This part holds a frameless motor's stator and axle on the flat face of a side plate, and carries the bearing of a pulley that turns round the motor under a 314 N belt pull. From the plate's face along the axis: the 6 mm axle's first rotor bearing starts at 6.5 mm; the stator, 50 mm across, lies from 6.5 to 14.5 mm, its windings reaching 4 mm past each end at 46.8 mm diameter; a 34 mm encoder board, with a 10.1 mm hole in its middle, has its back at 1.5 mm; the pulley's bearing, of 55 mm bore, lies from 6 to 13 mm; and the pulley's 84 mm flange turns from 5 mm outward. The axle is 6.03 mm where it is pressed into the housing, up to 5.7 mm from the plate's face, and its head, 2.5 mm thick, lies in a 9 mm seat, 3 mm deep, in the plate, which centres the motor. The plate has M3 threads on a 66 mm circle at 128, 208 and 356 degrees, three 1.6 mm wires and a 2.4 mm lead must leave at 335 degrees, and two housings are needed a year.

Stator, axle and pulley bearing must share one axis, so I turn the housing from 6061 and finish their seats in one set-up. A sleeve carries the stator inside and the bearing outside, with a wall of 2.5 mm between them. The bearing seat is 54.98 mm, so the ring slides on by hand against a 58 mm shoulder.

The winding room has a radius of 24.4 mm, which keeps 1 mm round the copper, and its floor is 1.5 mm thick. A central boss lengthens the pressed axle's bore to 6.5 mm.

The flange is 74 mm across and 4.5 mm thick. Since the pulley turns 0.5 mm above it, the M3 button heads sink into counterbores 2 mm deep. A milled slot, 9 x 2.7 mm, in the plate side breaks through the thin floor and leads the wires out side by side under the flange.

CAD program (CadQuery, mm):

```python
"""Motor housing.

The plate's face lies at y = -33, and the housing stands on it toward +y. u is x and w is z; angles run from u toward w.
"""

import cadquery as cq
from math import cos, dist, radians, sin

NEAR_IN = -33
HOUSING_FLOOR, HOUSING_FLANGE, HOUSING_D = -31.5, -28.5, 74
HOUSING_PCD, HOUSING_SCREW_ANGLES, LEAD_ANGLE = 66, (128, 208, 356), -25
STATOR_D = 50
STATOR_Y = -26.5
STACK_L = 8
WINDING_ROOM_R = 24.4  # the end windings keep 1 from the aluminium
AXLE_D = 6
HOUSING_BOSS_Y = -27.3
ROTOR_BEARING_Y = (-26.5, -20.5)
RING_BEARING_Y = -27
CLEAR = {2: 2.4, 2.5: 2.9, 3: 3.4, 4: 4.5, 5: 5.5, 6: 6.6, 8: 9}
SLIP = 0.02  # play of the pulley bearing's inner ring on its seat, so that no press force goes through the balls


def polar(r, angle):
    return r * cos(radians(angle)), r * sin(radians(angle))


def side(y):
    """The side view's plane at y: its x is u, its y is w."""
    return cq.Workplane("XZ", origin=(0, y, 0))


def broken(corners):
    """The points of an outline. A corner with a third number is chamfered by that much."""
    points = []
    for before, corner, after in zip(corners[-1:] + corners, corners, corners[1:] + corners[:1]):
        if len(corner) == 2:
            points.append(corner)
        else:
            for other in (before, after):
                part = corner[2] / dist(corner[:2], other[:2])
                points.append(tuple(a + (b - a) * part for a, b in zip(corner[:2], other[:2])))
    return points


HOUSING_SCREWS = [polar(HOUSING_PCD / 2, angle) for angle in HOUSING_SCREW_ANGLES]
STATOR_END = STATOR_Y + STACK_L
HOUSING = [(AXLE_D / 2, NEAR_IN, 0.3), (HOUSING_D / 2, NEAR_IN, 0.5), (HOUSING_D / 2, HOUSING_FLANGE, 0.5), (29, HOUSING_FLANGE), (29, RING_BEARING_Y), ((55 - SLIP) / 2, RING_BEARING_Y),
           ((55 - SLIP) / 2, STATOR_END, 0.5), (STATOR_D / 2 + 0.02, STATOR_END, 0.4), (STATOR_D / 2 + 0.02, STATOR_Y), (WINDING_ROOM_R, STATOR_Y), (WINDING_ROOM_R, HOUSING_FLOOR), (5, HOUSING_FLOOR),
           (5, HOUSING_BOSS_Y), (4, HOUSING_BOSS_Y), (4, ROTOR_BEARING_Y[0]), (AXLE_D / 2, ROTOR_BEARING_Y[0])]
HOUSING_SEAT = HOUSING_FLANGE - 2
LEAD_SLOT_W, LEAD_SLOT_R, LEAD_SLOT_DEEP = 9, 15, 2.7

# the motor's leads lie side by side here, roofed by the flange
lead_slot = (
    side(NEAR_IN)
    .pushPoints([polar(LEAD_SLOT_R + 15, LEAD_ANGLE)])
    .slot2D(30, LEAD_SLOT_W, LEAD_ANGLE)
    .extrude(-LEAD_SLOT_DEEP)
)

housing = (
    cq.Workplane("XY")
    .polyline(broken(HOUSING))
    .close()
    .revolve(360, (0, 0, 0), (0, 1, 0))
    .cut(lead_slot)
    .copyWorkplane(cq.Workplane("ZX", origin=(0, HOUSING_FLANGE, 0)))
    .pushPoints([(w, u) for u, w in HOUSING_SCREWS])
    .cboreHole(CLEAR[3], 6, HOUSING_FLANGE - HOUSING_SEAT)
)

result = housing
```
